This is the outboard wall of a 1,650 mm floor-rail module for a laser cutting gantry. Lengths are from the module's middle, heights from the floor.

- The rail box runs from 150 to 500 high. A top plate, a bottom plate and an upright joint plate at each end weld to the inner face.
- Feet stand at ±500. A guide block can load this wall with 10 kN midway between them.
- The joint plates are bolted to the next modules at heights of 240 and 400, with a dowel at 320. A fitter must reach nuts and spanner from outside, within 200 of each end.
- Two lifting lugs bolt to the outer face, centred at ±500. Each has four M12 screws, ±80 along and at heights of 335 and 465, and carries 5 kN.
- 80 a year, for a dusty workshop.

The wall is a deep beam on two feet, so plate on edge does the job. In 12 mm S235, 350 high, 10 kN at the middle of the 1,000 mm span sags it FL³/48EI = 0.023 mm in bending and 1.2FL/4GA = 0.009 mm in shear, about 0.03 mm in all.

It is laser-cut, with a hand hole of 150 × 260 centred 125 from each end. That spans heights 195 to 455, so both bolt rows and the dowel are within reach. The corners have a 10 mm radius. Two smaller openings of 80 × 95, at ±325, serve for inspection.

The lug holes are tapped straight through the wall. Twelve millimetres gives an M12 screw one diameter of thread, so no nuts are needed inside the closed box. They are drilled in a jig after cutting, and lie clear of both kinds of opening.

The part in FreeCAD (millimetres):

```python
"""Short outer side."""

import FreeCAD as App
import Part
from FreeCAD import Vector

LEFT = Vector(-1, 0, 0)


def about(half, centre=0):
    return centre - half, centre + half


def grid(xs, ys, zs):
    rows = [v if isinstance(v, (tuple, list)) else [v] for v in (xs, ys, zs)]
    return [Vector(x, y, z) for x in rows[0] for y in rows[1] for z in rows[2]]


RAIL_LOW = 150
RAIL_TOP = 500
RAIL_WALL = 12
SHORT_MODULE = 1650
SHORT_FEET = about(500)
LUG_Z = 400
LUG_SCREW_D = 12


def block(x, y, z, radius=0):
    """A box between three pairs of coordinates, with its edges along x rounded to the radius."""
    size = [abs(b - a) for a, b in (x, y, z)]
    box = Part.makeBox(*size, Vector(min(x), min(y), min(z)))
    if radius:
        edges = [e for e in box.Edges if abs(e.tangentAt(e.FirstParameter).x) > 0.99]
        box = box.makeFillet(radius, edges)
    return box


def rods(starts, way, d, length):
    return [Part.makeCylinder(d / 2, length, p, way) for p in starts]


def rail_wall(length, ends):
    """A side plate with a hand hole and an inspection hole at each of the named ends."""
    wall = block(about(RAIL_WALL / 2), about(length / 2), (RAIL_LOW, RAIL_TOP))
    for end, inset in ends:
        wall = wall.cut(block(about(RAIL_WALL), about(75, end * (length / 2 - 125)), (195, 455), 10))
        wall = wall.cut(block(about(RAIL_WALL), about(40, end * (length / 2 - inset)), (200, 295), 6))
    return wall


part = rail_wall(SHORT_MODULE, [(-1, 500), (1, 500)])
for y in SHORT_FEET:
    # Tapped holes through the wall
    mouths = grid(RAIL_WALL / 2, about(80, y), about(65, LUG_Z))
    part = part.cut(rods(mouths, LEFT, LUG_SCREW_D, RAIL_WALL))

result = part
Part.show(result)
```
